- Stops the rear frame of a step ladder from swaying sideways. Two are used, crossing each other.
- Frame: two parallel 25 mm round legs, axes 438 mm apart.
- Fixing points: 5.1 mm holes in the rear faces of the legs, on two levels 300 mm apart. Each brace runs from the upper hole in one leg to the lower hole in the other.
- The two cross midway and are joined there by a 5 mm pin. All four ends should lie flat on the legs.
- Load: 210 N sideways, from a 120 kg user leaning 10 degrees.
- Nobody should have to sort left from right.
- Damp rooms. 120,000 a year.

Because there are two, each brace only has to pull: one works for each direction of sway. That allows a thin strip, 15 x 1.5 mm in DC01 steel. The diagonal is √(438² + 300²) = 531 mm at 34 degrees, so 210 N sideways gives 255 N along it. At the middle hole, 9.6 x 1.5 mm is left, which is 18 MPa from the pull alone. The joggle described below sets the strip 0.75 mm off the line of pull there, and 255 N x 0.75 mm on a section modulus of 3.6 mm³ adds up to 53 MPa of bending. Together that is 71 MPa, about half of the 140 MPa at which the softest DC01 yields, which leaves room for what the legs' bending adds.

Two flat strips can't both lie on the legs and cross in the same plane. Each is therefore joggled by half its thickness over the middle 40 mm. Turn one over and the two offsets add up to one thickness, so the strips touch face to face at the pin and a single part serves both diagonals.

The end holes are 5.2 mm and the middle one 5.4 mm. Round ends leave no corners to catch a cloth. The strip is pierced, joggled and parted off in one die, then powder coated.

The model, in OpenSCAD:

```openscad
// Brace.

$fn = 96;

LEG_Y = 219; // middle to a leg's axis
BRACE_AT = [375, 675];
BRACE_W = 15;
BRACE_T = 1.5;
// lets the braces cross
JOGGLE_FLAT = 40;
JOGGLE_ANGLE = 6;
JOGGLE_R = 4;
SMALL_HOLE = 5.4;
BRACE_HOLE = 5.2;
BRACE_L = norm([2 * LEG_Y, BRACE_AT[1] - BRACE_AT[0]]);

BEND_STEP = JOGGLE_ANGLE / 4;

function reverse(list) = [for (i = [len(list) - 1 : -1 : 0]) list[i]];

// Arc from level to falling, in place of the corner p.
function bend_down(p, r) =
    let (t = r * tan(JOGGLE_ANGLE / 2))
    [for (i = [0 : 4])
        p + [-t + r * sin(i * BEND_STEP), -r + r * cos(i * BEND_STEP)]];

// Arc from falling to level, in place of the corner p.
function bend_level(p, r) =
    let (t = r * tan(JOGGLE_ANGLE / 2))
    [for (i = [4 : -1 : 0])
        p + [t - r * sin(i * BEND_STEP), r - r * cos(i * BEND_STEP)]];

// One face of the strip (1 top, -1 bottom), joggled by half its thickness at the crossing.
function brace_line(side) =
    let (
        shift = side * BRACE_T / 2 * tan(JOGGLE_ANGLE / 2),
        z = side * BRACE_T / 2,
        x = JOGGLE_FLAT / 2 + shift,
        run = BRACE_T / 2 / tan(JOGGLE_ANGLE),
        half = concat(
            bend_down([x, z + BRACE_T / 2], JOGGLE_R + (side > 0 ? BRACE_T : 0)),
            bend_level([x + run, z], JOGGLE_R + (side < 0 ? BRACE_T : 0)),
            [[BRACE_L / 2 + BRACE_W, z]]
        )
    )
    concat([for (p = reverse(half)) [-p[0], p[1]]], half);

module strip() {
    rotate([90, 0, 0])
        linear_extrude(height = 2 * BRACE_W, center = true)
            polygon(concat(brace_line(1), reverse(brace_line(-1))));
}

module outline() {
    linear_extrude(height = 4 * BRACE_T, center = true)
        difference() {
            hull()
                for (side = [-1, 1])
                    translate([side * (BRACE_L / 2 + BRACE_W * 0.6 - BRACE_W / 2), 0])
                        circle(d = BRACE_W);
            for (side = [-1, 1])
                translate([side * BRACE_L / 2, 0])
                    circle(d = BRACE_HOLE);
            circle(d = SMALL_HOLE);
        }
}

intersection() {
    strip();
    outline();
}
```
